This part holds a rear wheel of the floor jack and steers with it. Take the swivel axis and the fork's top face as datum.

A bolt with a 20 mm neck passes down the axis; its head, 26 mm across and 5 mm thick, sits under the fork. A round plate that carries the swivel bearing is welded on top. The wheel is 54 mm across and 28 mm wide, with a 35 mm hub. Its axle lies 43.5 mm below the top face and 12 mm behind the axis. The hub turns on a sleeve 12 mm across and 36 mm long, with an 8 mm rivet through it.

The fork turns all the way round. Bolt heads on the frame mean that its top 25 mm must stay within 34 mm of the axis. The wheel brings up to 12 kN when the car sits badly. Wet concrete, salt. 4,000 a year.

A bent U does this in one piece: 5 mm S355, laser cut and bent in a U die. The legs are 36 mm apart inside, so the rivet clamps them on the sleeve and the 35 mm hub stays free.

With 5 mm inside radii, 26 mm of flat is left under the crown, exactly what the bolt's head needs. The crown runs from 20 mm behind the axis to 24 mm ahead. Its front corners turn on a radius of 33.2 mm, inside the 34 mm allowed.

The legs lean back to the axle and keep about 14 mm of metal round the rivet's centre. Each side takes 6 kN on 8 × 5 mm, so 150 MPa of bearing.

The 20.2 mm hole for the bolt is drilled after welding, through the bearing's plate and the crown together, so the two line up. Powder coat keeps off the salt.

CAD program (CadQuery, mm):

```python
"""Caster fork."""

from math import sqrt
import cadquery as cq

BEND_R = 5  # inside
BRACKET_Z = 86
WHEEL_D = 54
TRAIL = 12
RIVET_D = 8
FORK_T = 5
FORK_W = 46
HOOD_T = 1.5
RACE_H = 11
KING_D = 20
SWIVEL_T = 3
FORK_BORE = KING_D + 0.2
RACE_Z = BRACKET_Z - HOOD_T - RACE_H
CROWN_Z = RACE_Z - SWIVEL_T

rear, front, flat = -20, 24, FORK_W / 2 - FORK_T - BEND_R
bend = FORK_T + BEND_R  # outside radius, and the depth where the legs begin
axle_x, axle_z = -TRAIL, WHEEL_D / 2 - CROWN_Z

# Half of the crown, with its bend
outer, inner = bend * sqrt(0.5), BEND_R * sqrt(0.5)
crown = (
    cq.Workplane("YZ", origin=(rear, 0, 0))
    .lineTo(flat, 0)
    .threePointArc((flat + outer, outer - bend), (flat + bend, -bend))
    .lineTo(flat + BEND_R, -bend)
    .threePointArc((flat + inner, inner - bend), (flat, -FORK_T))
    .lineTo(0, -FORK_T)
    .close()
    .extrude(front - rear)
)

# Leg corners (x, z, radius)
corners = [
    (rear, -bend, 0),
    (front, -bend, 0),
    (front, -bend - 6, 8),
    (axle_x + 7.5, axle_z - 14, 13.5),
    (axle_x - 20, axle_z - 14, 13.5),
    (rear, -bend - 12, 20),
]
leg = (
    cq.Workplane("XZ", origin=(0, FORK_W / 2, 0))
    .polyline([(x, z) for x, z, _ in corners])
    .close()
    .extrude(FORK_T)
)
for x, z, radius in corners:
    if radius:
        corner = cq.selectors.NearestToPointSelector((x, (FORK_W - FORK_T) / 2, z))
        leg = leg.edges("|Y").edges(corner).fillet(radius)

rivet_hole = (
    cq.Workplane("XZ", origin=(axle_x, 0, axle_z))
    .circle(RIVET_D / 2)
    .extrude(FORK_W, both=True)
)
king_hole = cq.Workplane("XY").circle(FORK_BORE / 2).extrude(-FORK_T)

fork = crown.union(leg).mirror("XZ", union=True).cut(rivet_hole).cut(king_hole)

result = fork
```
